- Roof of the elbow drive's housing on a robot arm. It carries one end of a fixed cable duct and the pivot of a second duct.
- Datum: elbow axis, x toward the shoulder, z = 0 on the tops of four posts.
- Posts, 7 mm hexagons with M4 threads: x = 40 and 99, y = ±22.
- Two cover halves wrap round it, with an inside outline from x = −35.5 to 196, 72 wide, corners R24. They end at z = 10 and are screwed to it on y = 0 at both ends.
- Pivot bush at x = 0: shank 48 mm in diameter and 4 long, entering from above.
- Duct collar at x = 126, standing at z = 10: 50 outside, 38 bore, four M3 screws on a 44 mm circle.
- A motor encoder ends at z = −12.5 under the pivot. The cable bundle between them needs 18 mm of height.
- Loads: ducts and cables only. 300 a year.

Edge threads, a press seat and a collar foot all lie in one plate. That favours 10 mm of 6061, milled and painted, over a folded sheet with added bosses.

The bush needs only 4 mm of seat. Under the pivot the plate is therefore relieved 6 mm deep, which leaves 18.5 mm over the encoder. The relief runs on toward the shoulder, where the cables come up. Two further pockets, 7.5 mm deep, leave a 2.5 mm roof. All hollows stop short of the post hexagons, so the posts meet full thickness.

At x = 126 a 38 mm hole continues the collar's bore, with four M3 threads round it. Both bores have a lead-in. Each end of the plate has one M4 thread at z = 4.5 for the covers; at least 9.5 mm of solid edge stands behind it. The posts' screws pass through 4.5 mm holes.

CAD program (FreeCAD, mm):

```python
"""Elbow lid.

Here x runs from the shoulder axis outward: the elbow axis, the brief's datum, lies at x = 280, and the brief's x is 280 - x.
z = 0 is on the tops of the posts, as in the brief; ELBOW_TOP alone is a height over the upper arm's underside."""

import math
import FreeCAD as App
import Part
from FreeCAD import Vector

UPPER_ARM = 280
LID_T = 10
NOSE = 35.5
ELBOW_COVER_FROM = 84
ELBOW_COVER_HALF = 36
ELBOW_TOP = 235
DUCT_1 = 154
COLLAR_BORE = 38
BUSH_D = 48
BUSH_L = 4
LID_RELIEF = LID_T - BUSH_L  # under the pivot: leaves the harness 18.5 over the elbow's encoder
PITCH = {3: 0.5, 4: 0.7, 5: 0.8, 6: 1, 8: 1.25, 10: 1.5}
CLEAR = {3: 3.4, 4: 4.5, 5: 5.5, 6: 6.6, 8: 9, 10: 11}


def polar(r, angle):
    return r * math.cos(math.radians(angle)), r * math.sin(math.radians(angle))


def bolt_circle(d, count, start=0, x=0):
    return [(x + px, py) for px, py in (polar(d / 2, start + 360 * i / count) for i in range(count))]


def both_sides(*points):
    return [(x, side * y) for x, y in points for side in (1, -1)]


def facing(way, points):
    """Places on a face that looks the given way; a hole or a screw goes in against it."""
    return [(Vector(*point), Vector(*way) * -1) for point in points]


def above(points, z):
    return facing((0, 0, 1), [(x, y, z) for x, y in points])


def below(points, z):
    return facing((0, 0, -1), [(x, y, z) for x, y in points])


def oblong(x0, x1, y0, y1, height, r=0):
    """A block that stands on z = 0, its upright edges rounded if r is given."""
    block = Part.makeBox(x1 - x0, y1 - y0, height, Vector(x0, y0, 0))
    if r:
        block = block.makeFillet(r, [e for e in block.Edges if e.BoundBox.ZLength > height / 2])
    return block


def bore(places, d, depth):
    return [Part.makeCylinder(d / 2, depth, point, into) for point, into in places]


def seat(places, d, depth):
    """A bore with a lead-in."""
    return bore(places, d, depth) + [Part.makeCone(d / 2 + 0.5, d / 2 - 0.5, 1, point, into) for point, into in places]


def drill(places, d, depth):
    """A blind hole that ends in the drill's point."""
    tip = d / 2 / math.tan(math.radians(70))
    return bore(places, d, depth) + [Part.makeCone(d / 2, 0, tip, point + into * depth, into) for point, into in places]


def tap(places, m, depth):
    """A blind thread, drilled a little deeper than it is tapped."""
    return drill(places, m - PITCH[m], depth + 1.6 * PITCH[m]) + bore(places, m, depth)


def clear(places, m, depth):
    """A screw's clearance hole."""
    return bore(places, CLEAR[m], depth)


ELBOW_POSTS = both_sides((181, 22), (240, 22))
COLLAR_BOLTS = bolt_circle(44, 4, 45, DUCT_1)
AHEAD = (1, 0, 0)
BEHIND = (-1, 0, 0)
ELBOW_LID_EDGE_SCREWS = facing(AHEAD, [(UPPER_ARM + NOSE, 0, ELBOW_TOP - 5.5)]) + facing(BEHIND, [(ELBOW_COVER_FROM, 0, ELBOW_TOP - 5.5)])
COVER_THREAD = 6.2


def at_level(places, datum):
    """The same places, seen from a piece whose origin lies at that height."""
    return [(point - Vector(0, 0, datum), into) for point, into in places]


ELBOW_COVER_R = 24


def make_elbow_lid():
    lid = oblong(ELBOW_COVER_FROM, UPPER_ARM + NOSE, -ELBOW_COVER_HALF, ELBOW_COVER_HALF, LID_T, ELBOW_COVER_R)
    cuts = [oblong(95, 124, -22, 22, LID_T - 2.5, 8), oblong(189, 232, -31, 31, LID_T - 2.5, 8)]
    cuts += [oblong(220, UPPER_ARM, -17, 17, LID_RELIEF), oblong(247, UPPER_ARM + 26, -30, 30, LID_RELIEF, 22)]
    cuts += seat(above([(UPPER_ARM, 0)], LID_T), BUSH_D, LID_T)
    cuts += seat(below([(DUCT_1, 0)], 0), COLLAR_BORE, LID_T)
    cuts += bore(above(COLLAR_BOLTS, LID_T), 3, LID_T)
    cuts += clear(above(ELBOW_POSTS, LID_T), 4, LID_T)
    cuts += tap(at_level(ELBOW_LID_EDGE_SCREWS, ELBOW_TOP - LID_T), 4, COVER_THREAD)
    for tool in cuts:
        lid = lid.cut(tool)
    return lid.removeSplitter()


result = make_elbow_lid()
Part.show(result)
```
